- Keeps rinse water from following a spinning hub out through the back of a wash chamber, without touching it.
- Datum: front face of the chamber's back plate, on the axis.
- Back plate: stainless steel 316L; 80 mm bore, free for 7 mm behind the datum; eight M5 threads on a 130 mm circle; a 3 mm nitrogen port 92 mm above the axis, with the nearest threads 22.5° to each side of it.
- Hub: 60 mm, up to 2,800 rpm. Its weld bead stands out slightly near the front.
- A spinning plate, 206 mm across, lies 14 mm ahead of the datum at its closest.
- The joint to the back plate must be tight, and so must the nitrogen port.
- Deionised water, and nitrogen up to 70 °C. No particles may be shed.
- Output: 40 a year.

The hub's surface runs at 8.8 m/s, so any lip there would shed particles. I use a gap instead: the bore is 60.8 mm, 0.4 mm clear all round. Nitrogen enters a 3 mm wide groove in it and flows out both ways. A second groove lies behind. The bore opens to 64.8 mm in front to clear the weld.

The gap depends on centring, so pilot and bore are turned from a 316L disc in one chucking. The pilot is 79.9 mm and 6 mm long. The disc is 206 mm across and 12 mm thick, which leaves 2 mm to the spinning plate.

The plate is 316L like the back plate, because PP fails in this fit. From 20 to 70 °C a PP pilot would grow by 79.9 × 0.00015 × 50 = 0.6 mm and the steel bore by only 0.06 mm, against 0.1 mm of play. Such a pilot jams, 0.44 mm too large, and creeps; cold again, it sits loose and its own bore has shrunk, so the hub may touch it. A steel pilot grows with the back plate. Even if it alone gets hot, it grows by 79.9 × 0.000016 × 50 = 0.06 mm and stays free. The plate weighs 2.9 kg.

Nitrogen comes in at the back through a 3 mm hole. A 4 mm way, drilled from the rim, takes it to the groove; at 73 mm deep it needs a deep-hole drill in this steel. The rim end is plugged later. I ask the plug's designer for 316L too, 4 mm across and 5 mm long, so that it can be welded in tight. The port has an 8 mm recess for its own O-ring. A groove for a 95 × 2.5 mm ring seals the rear face inside the screws, whose heads are sunk 6 mm.

CAD program (build123d, mm):

```python
"""Seal plate, stainless steel 316L. Nitrogen enters the first groove round the hub and flows out both ways.
z = 0 is the plate's own front face, 12 mm ahead of the brief's datum; z points into the chamber and y up."""

from math import cos, radians, sin
from build123d import *

EDGE = 1  # chamfer on disc and pilot
AIR_BORE = 3
PLUG_D = 4  # a 316L plug, 5 long, is welded in at the rim
PILOT = 80
HUB_D = 60
SEAL_D = 206
SEAL_T = 12
SEAL_PCD = 130
SEAL_GAP = 0.4
SEAL_MOUTH = 2  # clears the hub's weld
SEAL_PILOT = 6
PURGE_Y = 92
PURGE_DEEP = 7
PURGE_L = 73
PURGE_WAY_DEEP = 6.3
LABYRINTH = (3, 3)
LABYRINTH_AT = (PURGE_DEEP, 13)
SEAL_SINK_D = 10
SEAL_RING = (95, 2.5)
SEAL_GROOVE = (3.4, 2)
PORT_SEAT = (8, 1.2)
CLEAR = {3: 3.4, 4: 4.5, 5: 5.5, 6: 6.6, 8: 9}
PX, NX, PY, NY, PZ, NZ = (1, 0, 0), (-1, 0, 0), (0, 1, 0), (0, -1, 0), (0, 0, 1), (0, 0, -1)
CUT = Mode.SUBTRACT


def at(x, y, z=0, way=PZ):
    """A place whose z points along way."""
    return Location(Plane((x, y, z), x_dir={PX: PY, NX: NY, PY: NX}.get(way, PX), z_dir=way))


def spots(points, z=0, way=PZ):
    return [at(x, y, z, way) for x, y in points]


def circle_of(pcd, count, start=0):
    return [(pcd / 2 * cos(radians(start + 360 * k / count)), pcd / 2 * sin(radians(start + 360 * k / count))) for k in range(count)]


SEAL_HOLES = circle_of(SEAL_PCD, 8, 22.5)
PURGE_WAY = at(0, SEAL_D / 2, -PURGE_WAY_DEEP, PY)


def turned(*profile, mode=Mode.ADD):
    """A profile of (diameter, z), revolved about z."""
    with BuildSketch(Plane.XZ) as half:
        Polygon(*[(d / 2, z) for d, z in profile], align=None)
    revolve(half.sketch, Axis.Z, mode=mode)


def ring(outer, inner, z0, z1, mode=Mode.ADD):
    turned((inner, z0), (outer, z0), (outer, z1), (inner, z1), mode=mode)


def drill(places, d, depth):
    with Locations(*places):
        Cylinder(d / 2, depth, align=(Align.CENTER, Align.CENTER, Align.MAX), mode=CUT)


def counterbore(places, m, through, d, depth):
    drill(places, CLEAR[m], through)
    drill(places, d, depth)


bore, end = HUB_D + 2 * SEAL_GAP, -SEAL_T - SEAL_PILOT
with BuildPart() as part:
    turned((bore + 2 * SEAL_MOUTH, 0), (SEAL_D - 2 * EDGE, 0), (SEAL_D, -EDGE), (SEAL_D, -SEAL_T), (PILOT - 0.1, -SEAL_T), (PILOT - 0.1, end + EDGE),
           (PILOT - 2 * EDGE, end), (bore, end), (bore, -SEAL_MOUTH))
    for deep in LABYRINTH_AT:
        ring(bore + 2 * LABYRINTH[1], bore - 1, -deep - LABYRINTH[0] / 2, LABYRINTH[0] / 2 - deep, CUT)
    mean = sum(SEAL_RING)
    ring(mean + SEAL_GROOVE[0], mean - SEAL_GROOVE[0], -SEAL_T, SEAL_GROOVE[1] - SEAL_T, CUT)
    counterbore(spots(SEAL_HOLES), 5, SEAL_T, SEAL_SINK_D, SEAL_T / 2)
    drill([PURGE_WAY], PLUG_D, PURGE_L)
    drill([at(0, PURGE_Y, -SEAL_T, NZ)], AIR_BORE, SEAL_T - PURGE_DEEP)
    drill([at(0, PURGE_Y, -SEAL_T, NZ)], *PORT_SEAT)

result = part.part
```
